- Carries a slipping gear on a door motor's shaft, so that a blocked door does no harm.
- Datum: the motor's mounting face, z 0, on the shaft's axis, mm.
- Shaft: 6 diameter, with a flat 2.5 from the axis, z 3 to 16.
- Gear: bore 10.1, z 10 to 18. A friction lining, 10.2 × 18 × 1, lies on each side of it.
- Above them: a 2 mm pressure washer, bore 10.3 with a flat 4.35 from the axis, which must turn with the hub; disc springs of 10.2 bore, 1.16 high under load; two M10 × 1 nuts, 5 thick each.
- Spring force 510 N; slip torque 2.2 N·m; 6 rpm.
- Room: z 2 (motor bracket) to z 34 (compartment floor). Up to z 9.2, the motor screws' heads and a door link leave 19.7 across; from z 19 to 22, a hole in the deck leaves 26.
- Drinks may drip nearby.
- Two a robot, 2,000 a year.

The stack of washers and nuts sets most of this part: a 10 mm journal with an M10 × 1 end, 23.3 mm long above its flange. It is turned from stainless 303, which cuts freely and stands drips.

The flange is 18 mm across, to back the whole lining; 510 N over 173 mm² is 3 MPa. It is 6.5 mm long, so that an M4 set screw fits in its middle and bears on the shaft's flat.

The gear needs a full round seat, but the pressure washer must not turn on the hub. A flat is therefore milled 4.2 mm from the axis, starting above the gear and 0.6 mm below the washer, so the washer can follow as the linings wear. Beside the 6 mm bore the flat leaves 1.2 mm of wall. The spring force pulls the threaded end with about 510 / 32 = 16 MPa.

CAD program (CadQuery, mm):

```python
"""Clutch hub. Its z 0 is the flange's upper face, 9 mm above the motor's mounting face; GEAR_Z is a height above the ground, where that mounting face lies at 582."""

import cadquery as cq

GEAR_W = 8
GEAR_Z = 592
SHAFT_D = 6
CLUTCH_FLANGE = (18, 6.5)
CLUTCH_D = 10
CLUTCH_FLAT = 4.2
LINING_T = 1
PLATE_T = 2
CLUTCH_NUT = 5
DISC_T, DISC_CONE = 0.5, 0.16  # two nested discs, pressed from 0.65 onto the flat of their curve: 0.1 of wear costs 7% of the force
LEAD_IN = 0.5

CLUTCH_Z, SET_SCREW_Z = GEAR_Z - LINING_T, -CLUTCH_FLANGE[1] / 2
PLATE_Z = GEAR_Z + GEAR_W + LINING_T
CLUTCH_NUT_Z = PLATE_Z + PLATE_T + 2 * DISC_T + DISC_CONE
CLUTCH_L = round(CLUTCH_NUT_Z + 2 * CLUTCH_NUT - CLUTCH_Z + 0.15, 1)
FLAT_Z = PLATE_Z - CLUTCH_Z - 0.6


def clutch_hub_outline():
    """From the flange's back up: flange, journal for the gear, M10 x 1."""
    (flange_d, flange_l), r = CLUTCH_FLANGE, CLUTCH_D / 2
    return [(flange_d / 2, -flange_l), (flange_d / 2, 0), (r, 0), (r, CLUTCH_L - 0.6), (r - 0.6, CLUTCH_L)]


foot, bore = -CLUTCH_FLANGE[1], SHAFT_D / 2
hub = (
    cq.Workplane("XZ")
    .polyline([(bore, foot + LEAD_IN), (bore + LEAD_IN, foot), *clutch_hub_outline(), (bore, CLUTCH_L)])
    .close()
    .revolve(360, (0, 0, 0), (0, 1, 0))
)
set_screw = cq.Workplane("YZ", origin=(0, 0, SET_SCREW_Z)).circle(4 / 2).extrude(CLUTCH_FLANGE[0])
flat = (
    cq.Workplane("XY")
    .box(CLUTCH_D - CLUTCH_FLAT, 2 * CLUTCH_D, CLUTCH_L - FLAT_Z, centered=(False, True, False))
    .translate((-CLUTCH_D, 0, FLAT_Z))
)

result = hub.cut(set_screw).cut(flat)
```
